Flat end for a level, sealed coolant tank. The same piece should serve both ends.

- Datum: the tank's axis, seen from outside.
- Welded to the end of a 101.6 × 2 mm stainless tube.
- Takes three G1/4 connections with 12 mm studs and 19 mm hexagons, each sealed on the cap's outer face:
  - a coolant line, 33 mm straight below the axis;
  - a level switch or sensor, 16.5 mm below the axis and 28.6 to one side;
  - an air valve or plug, 33 mm straight above the axis.
- 25% glycol and air, up to 5 bar.
- Two in each tank: 800 a year.

Thread length settles the thickness here, not pressure. In 9.53 mm plate a G1/4 thread has 9.53 / 1.337 = 7 turns, so the fittings screw straight into the cap and no bosses are welded on. As a plate held only at its rim, it sees about 1.24 × 0.5 × (48.8 / 9.53)² = 16 MPa at 5 bar, before the holes' local effect.

The disc is laser cut from 316 to the tube's own 101.6 mm, so the two edges meet for a seam round the outside.

All three ports lie on one 33 mm radius, at the bottom, 60° round from it, and at the top. The hexagons' corners reach 44 mm from the axis, inside the tube's 48.8 mm bore radius and clear of the weld. Turned to face the other way, the same cap fits the far end; its side port then comes on the other side at the same height.

CAD program (FreeCAD, mm):

```python
"""Tank cap. Z runs out along the tank's axis, from the face that meets the tube; seen from outside, X points up and Y to the left."""

import math

import FreeCAD as App
import Part
from FreeCAD import Vector

SHELL_D = 101.6
CAP_T = 9.53
G_D = 13.16
TANK_PORT = 33
TANK_PORT_ANGLES = (180, 120, 0)
TANK_PORTS = [
    (
        TANK_PORT * math.cos(math.radians(turn)),
        TANK_PORT * math.sin(math.radians(turn)),
    )
    for turn in TANK_PORT_ANGLES
]

cap = Part.makeCylinder(SHELL_D / 2, CAP_T)
ports = [
    Part.makeCylinder(G_D / 2, CAP_T + 2, Vector(x, y, -1)) for x, y in TANK_PORTS
]

result = cap.cut(ports)
Part.show(result)
```
